Design the upright that holds a cleaning robot's front covers and forward sensors, about 4 kg, so that the whole front comes off as one unit. 1,200 a year. x is from the middle, z from the ground; the covers' screw bosses end on one upright plane, the datum.

- Two frame posts, inner faces at x ±160, take M5 screws from the sides, 41 mm behind the datum, z 520 and 800.
- Cover bosses for 4.8 mm screws: x ±128 at z 370, 620, 830; x ±70 at z 370, 805.
- A camera seats on the datum at z 853: M3 at x ±22.5, plug 12.4 × 6.5 in the middle.
- Behind: M4 for a hub at x ±62, z 555, and for a sensor bracket at x ±30, z 718.
- Passing through: a drain port, x ±89, z 237 to 328; the leads and the driver for the charging screws, x ±25, z 443 and 497; tilted sensors in their housings, x ±57, z 605 to 690 and 745 to 810; cables.
- Free height: z 214 to 894, where the posts bend inward.

Everything refers to one plane, so the mast is one flat web with its sides bent back: a U of 2 mm S235, laser-cut, bent and powder-coated. The web is the datum face. The flanges are 52 mm deep; they stiffen it over its 670 mm and lie against the posts. The mast is 319 mm wide, in a gap of 320 mm between the posts. At the full 320 mm, four coats of about 0.08 mm would make it 0.3 mm too tight to slide in or out. The millimetre less leaves 0.7 mm over the coats for the scatter of the bends; the side screws then draw the flanges out to the posts.

The side screws enter M5 weld nuts in the flanges. Once the side covers, the cables and the drain hose are off, four screws free the whole front, with no nut to hold behind it. Hub and sensor bracket get M4 weld nuts for the same reason.

The drain port's window is 192 × 107 mm, 7 mm clear or more all round. The charging screws have two separate windows, with a 16 mm bridge left between them. Cover bosses get 5.5 mm clearance holes, which let the moulded covers settle. The camera has a 16 × 9 mm slot for its plug, and four 30 mm holes take grommets for the cables.

CAD program (CadQuery, mm):

```python
"""Sensor mast. The datum plane is y = -352, and the robot faces -y."""

import cadquery as cq

SIDES = (1, -1)  # left, right
CLEAR = {3: 3.4, 4: 4.5, 5: 5.5, 6: 6.6, 8: 9, 10: 11}  # ISO 273 clearance holes
WELD_NUT = {3: (7.5, 3, 4.5), 4: (9, 3.5, 6), 5: (10, 4, 7), 6: (11, 5, 8), 8: (14, 6.5, 10.5)}  # DIN 929: across flats, height, collar
NUT_HOLE = {d: collar + 0.1 for d, (_, _, collar) in WELD_NUT.items()}


def paired(points):
    """Each point, and its image on the right side."""
    return [(side * x, z) for x, z in points for side in SIDES]


HEM_Z = 210
CAMERA_Z = 853
BASE_T = 4
SHEET_T = 2
BASE_TOP = HEM_Z + BASE_T
MAST_Y = -352
MAST_HALF = 160  # to the posts' inner faces
MAST_PLAY = 0.5  # at each post: room for two coats of powder and the scatter of the bends
FASCIA_BOSSES = paired([(128, z) for z in (370, 620, 830)])
COLUMN_BOSSES = paired([(70, z) for z in (370, 805)])
CAMERA_TAP_X = 22.5
CAMERA_TAPS = paired([(CAMERA_TAP_X, CAMERA_Z)])
MAST_POST_Y = -311
MAST_SCREWS = [(MAST_POST_Y, z) for z in (520, 800)]  # behind the side panels; the whole front comes off with them
GROMMET_D = 30
MAST_CABLES = paired([(110, z) for z in (420, 700)])
HUB_BOX = (110, 60, 28)
HUB_EARS = paired([(HUB_BOX[0] / 2 + 7, 555)])
BRACKET_FEET = paired([(30, 718)])


def block(half, y0, r):
    """A block from y0 back to the flanges' ends, with its front corners rounded."""
    z0, z1 = BASE_TOP + 4, 888
    return (
        cq.Workplane("XY", origin=(0, y0, z0))
        .box(2 * half, -300 - y0, z1 - z0, centered=(True, False, False))
        .edges("|Z and <Y")
        .fillet(r)
    )


def window(x0, z0, x1, z1, r):
    """A cutter for a rounded opening in the front."""
    return (
        cq.Workplane("XZ", origin=(0, -340, 0))
        .moveTo((x0 + x1) / 2, (z0 + z1) / 2)
        .rect(x1 - x0, z1 - z0)
        .extrude(20)
        .edges("|Y")
        .fillet(r)
    )


def holes(points, d):
    """Cutters for round holes in the front, at (x, z)."""
    return cq.Workplane("XZ", origin=(0, -340, 0)).pushPoints(points).circle(d / 2).extrude(20)


half = MAST_HALF - MAST_PLAY
mast = block(half, MAST_Y, 2 * SHEET_T).cut(block(half - SHEET_T, MAST_Y + SHEET_T, SHEET_T))

for corners in (
    (-96, 228, 96, 335, 8),
    (-45, 420, 45, 470, 8),
    (-45, 486, 45, 518, 8),
    (-58, 600, 58, 695, 6),
    (-58, 738, 58, 818, 6),
    (-8, CAMERA_Z - 4.5, 8, CAMERA_Z + 4.5, 3),  # for the plug of a USB lead (12.35 x 6.5)
):
    mast = mast.cut(window(*corners))

mast = (
    mast.cut(holes(FASCIA_BOSSES + COLUMN_BOSSES, CLEAR[5]))
    .cut(holes(CAMERA_TAPS, CLEAR[3]))
    .cut(holes(MAST_CABLES, GROMMET_D))
    .cut(holes(BRACKET_FEET + HUB_EARS, NUT_HOLE[4]))
    .cut(cq.Workplane("YZ").pushPoints(MAST_SCREWS).circle(NUT_HOLE[5] / 2).extrude(MAST_HALF + 4, both=True))
)

result = mast
```
